- Lies inside a robot's torso behind the seam between its front and back shells, from shoulder to neck, and keeps their edges flush.
- The front shell stays on the robot. The back one is pulled off rearwards for service and must find its place again.
- Both shells are ABS, 3 mm thick, and curve inward from the seam.
- Outer seam line, as distance from the robot's axis at height above the floor: 116 mm at 1,237; 86 at 1,244; 60 at 1,252; 48 at 1,270; 47 at 1,295.
- Below 1,230 mm the shoulder's own bulge begins. The back shell ends at 1,291 mm.
- No load beyond hands pressing the shell home.
- One on the left and one on the right: 200 a year.

The seam lies in one plane, so its strip can be cut flat from 12 mm ABS sheet, with the sheet's thickness lying across the seam. Six millimetres are bonded behind the front shell, and six stand out for the back shell to lap.

Measured on the shells' outside, it runs from 1,234 to 1,286 mm, clear of the shoulder's bulge and short of the neck's end. Its lower end is cut square to the slope, so its inner corner lies about 6.5 mm lower, inside the shell. The strip is 5 mm deep throughout and follows the bend from shoulder to neck.

The shells curve inward from the seam, so a square-edged strip would touch first at its edges. I draw its outer line from the shell's inner face 6 mm off the seam, less 0.15 mm for glue. Both sides of the strip are alike, so one cut shape, turned round, serves left and right.

The part in CadQuery (millimetres):

```python
"""Shoulder batten, drawn lying down: X out from the robot's axis, Y up from the floor, Z across the seam, which lies at Z = 0."""

import math
import cadquery as cq

WALL = 3
FIT = 0.15
DRAFT = 2
BATTEN_W = 12
BATTEN_T = 5
SHOULDER_BATTEN = (1234, 1286)
TORSO = [(912, 104, 84, 80, 2.2, 0), (930, 105, 84, 80, 2.2, 0), (955, 109, 85, 80, 2.2, 0), (1018, 129, 95, 84, 2.3, 7),
         (1060, 138, 104, 87, 2.35, 17), (1105, 142, 109, 89, 2.4, 25), (1150, 138, 104, 88, 2.4, 19), (1195, 134, 86, 81, 2.4, 6),
         (1224, 130, 67, 68, 2.4, 0), (1237, 116, 58, 60, 2.3, 0), (1244, 86, 54, 55, 2.2, 0), (1252, 60, 50, 51, 2, 0),
         (1270, 48, 48, 48, 2, 0), (1295, 47, 47, 47, 2, 0), (1315, 47, 47, 47, 2, 0)]
BUST_X, BUST_SPREAD = 60, 42


def upright(rows, front):
    """One half's sections: centre (u, v), angle, half width, height over the seam, fullness, bust."""
    return tuple((0, z, 0, half, ahead if front else behind, n, bust * front) for z, half, ahead, behind, n, bust in rows)


def fair(rows):
    """A cubic spline through the rows: the section at any share of the length."""
    steps = [math.hypot(b[0] - a[0], b[1] - a[1], max(abs(b[3] - a[3]), abs(b[4] - a[4]))) for a, b in zip(rows, rows[1:])]
    run, bends = [0], [[0] * len(rows[0]) for _ in rows]
    for step in steps:
        run.append(run[-1] + step)
    for _ in range(40):
        for k, (g, h) in enumerate(zip(steps, steps[1:]), 1):
            bends[k] = [(6 * ((c - b) / h - (b - a) / g) - g * p - h * q) / (2 * (g + h)) for a, b, c, p, q in zip(*rows[k - 1:k + 2], bends[k - 1], bends[k + 1])]
        bends[0], bends[-1] = bends[1], bends[-2]

    def row(share):
        k = min(max(sum(r <= share * run[-1] for r in run) - 1, 0), len(steps) - 1)
        t = (share * run[-1] - run[k]) / steps[k]
        return [a + (b - a) * t - steps[k] ** 2 / 6 * t * (1 - t) * ((2 - t) * p + (1 + t) * q) for a, b, p, q in zip(*rows[k:k + 2], *bends[k:k + 2])]
    return row


TORSO_FRONT = fair(upright(TORSO, True))


def spot(row, share, turn, draft):
    u, v, angle, half, high, n, bust = row(share)
    c, s = math.cos(turn), math.sin(turn)
    r = (abs(c) ** n + abs(s) ** n) ** (-1 / n)
    x = r * c * (half - math.tan(math.radians(draft)) * high * r * s)
    swell = bust * s * s * sum(math.exp(-((x - side * BUST_X) / BUST_SPREAD) ** 2) for side in (-1, 1))
    return cq.Vector(u + x * math.cos(math.radians(angle)), v + x * math.sin(math.radians(angle)), high * r * s + swell)


def skin(row, share, turn, depth=0.0, draft=DRAFT):
    """The point at that depth under the skin, and the skin's outward normal."""
    at = lambda a, b: spot(row, share + a, turn + b, draft)
    normal = (at(1e-4, 0) - at(-1e-4, 0)).cross(at(0, 1e-3) - at(0, -1e-3)).normalized()
    centre = cq.Vector(*row(share)[:2])
    normal = normal * math.copysign(1, normal.dot(at(0, 0) - centre))
    return at(0, 0) - normal * depth, normal


def solve(rising, low, high):
    for _ in range(24):
        low, high = ((low + high) / 2, high) if rising((low + high) / 2) < 0 else (low, (low + high) / 2)
    return low


def level(row, z):
    """The share of a body's length at which it is so high."""
    return solve(lambda s: row(s)[1] - z, 0, 1)


def seam_line(row, first, last, wall, wide):
    """Where the edge of a batten lies on a shell's inside, between two shares of the length."""
    under = lambda share, turn: skin(row, share, turn, wall + FIT)[0]
    points = [under(s, solve(lambda t: under(s, t).z - wide / 2, 0, math.pi / 2)) for s in (first + (last - first) * k / 20 for k in range(21))]
    return [(p.x, p.y) for p in points]


def upright_seam(row, heights, wall, wide=BATTEN_W):
    return seam_line(row, *(level(row, z) for z in heights), wall, wide)


line = upright_seam(TORSO_FRONT, SHOULDER_BATTEN, WALL)
wide = BATTEN_W

outer = cq.Workplane("XY").spline(line)
edge = outer.val()
inner = [edge.positionAt(k / 24) + cq.Vector(0, 0, 1).cross(edge.tangentAt(k / 24)) * BATTEN_T for k in range(25)]

strip = (
    outer
    .lineTo(inner[-1].x, inner[-1].y)
    .spline([(p.x, p.y) for p in inner[-2::-1]], includeCurrent=True)
    .close()
    .extrude(wide / 2)
    .mirror("XY", union=True)
)

result = strip
```
